- Needed: 50 a year, for the wrist of a robot arm.
- The part sits on a gearmotor's shaft and drives the wrist's gear.
- All distances run from the motor's front face, in mm.
- Shaft: 5.98 diameter, ends at 12, with a flat 2.5 from the axis between 3 and 12.
- Driven gear: module 1, 40 teeth, 20°, centres 28.5; its teeth lie from 7 to 15.
- The motor's mounting plate ends at 3, and a housing wall begins at 17.
- Peak torque 3.6 Nm, reversing often; up to 35 rpm.
- It runs in grease, in a sealed forearm that is rarely opened, so it mustn't work loose.

The centres leave 17 teeth for this side, which is also the fewest that a 20° hob cuts without undercutting. The tooth force is 3.6 / 0.0085 = 424 N, and bends the teeth with about 175 MPa over the gear's 8 mm face. That suits hardened 42CrMo4, with the bore ground afterwards.

The pinion runs from 3.5 to 15.5, so it overlaps the gear at both ends and clears plate and wall. Its teeth run the full length, which lets the hob pass straight through.

Holding it on the shaft is the hard part. An M3 set screw alone would hold the flat by the edge of its 2 mm tip, at most 1 off the axis, with 3.6 / 0.001 = 3,600 N, and reversing would work it loose. So retaining compound carries the torque, at just under 10 MPa over the 8.5 mm of shaft inside, less its flat and the bore's lead-in, and one M3 screw backs it up. The screw's hole lies in a tooth gap 6.2 from the motor's face, mostly clear of the mesh.

CAD program (FreeCAD, mm):

```python
"""Roll pinion. z runs along the shaft, away from the motor, whose front face lies at z = 191."""

import math
import FreeCAD as App
import Part
from FreeCAD import Vector

LEAD = 0.5  # lead-in chamfer
post_top = 194
wrist_floor = 208
roll_module = 1
pinion_teeth = 17
gear_at = 198
gear_width = 8


def tooth_gaps(module, teeth, backlash, start, end):
    """The gaps of an involute gear at 20 degrees, a tooth standing on x."""
    pitch = module * teeth / 2
    base, root, tip = pitch * math.cos(math.radians(20)), pitch - 1.25 * module, pitch + 1.25 * module

    def involute(r):
        angle = math.acos(min(base / r, 1))
        return math.tan(angle) - angle

    radii = [root + (tip - root) * k / 7 for k in range(8)]
    half = [math.pi / 2 / teeth + backlash / 2 / pitch - involute(pitch) + involute(r) for r in radii]
    flanks = [[Vector(r * math.cos(a), side * r * math.sin(a), start) for r, a in zip(radii, half)] for side in (-1, 1)]
    right, left = Part.BSplineCurve(), Part.BSplineCurve()
    right.interpolate(flanks[0])
    left.interpolate(flanks[1][::-1])
    wire = Part.Wire([
        right.toShape(),
        Part.LineSegment(flanks[0][-1], flanks[1][-1]).toShape(),
        left.toShape(),
        Part.LineSegment(flanks[1][0], flanks[0][0]).toShape(),
    ])
    gap = Part.Face(wire).extrude(Vector(0, 0, end - start))
    return [gap.rotated(Vector(0, 0, 0), Vector(0, 0, 1), (k + 0.5) * 360 / teeth) for k in range(teeth)]


pinion_set_screw = post_top + 3.2

bottom = post_top + 0.5
height = gear_at + gear_width + 0.5 - bottom

# The blank, its seam turned into a tooth gap
part = Part.makeCylinder(roll_module * (pinion_teeth + 2) / 2, height, Vector(0, 0, bottom))
part = part.rotated(Vector(0, 0, 0), Vector(0, 0, 1), 180 / pinion_teeth)

# Shaft bore with its lead-in
part = part.cut(Part.makeCylinder(3, height + 2, Vector(0, 0, bottom - 1)))
part = part.cut(Part.makeCone(3 + LEAD, 3, LEAD, Vector(0, 0, bottom)))

# M3 set screw, through to the bore
part = part.cut(Part.makeCylinder(3 / 2, 10, Vector(-10, 0, pinion_set_screw), Vector(1, 0, 0)))

part = part.cut(tooth_gaps(roll_module, pinion_teeth, 0.08, post_top, wrist_floor))

result = part
Part.show(result)
```
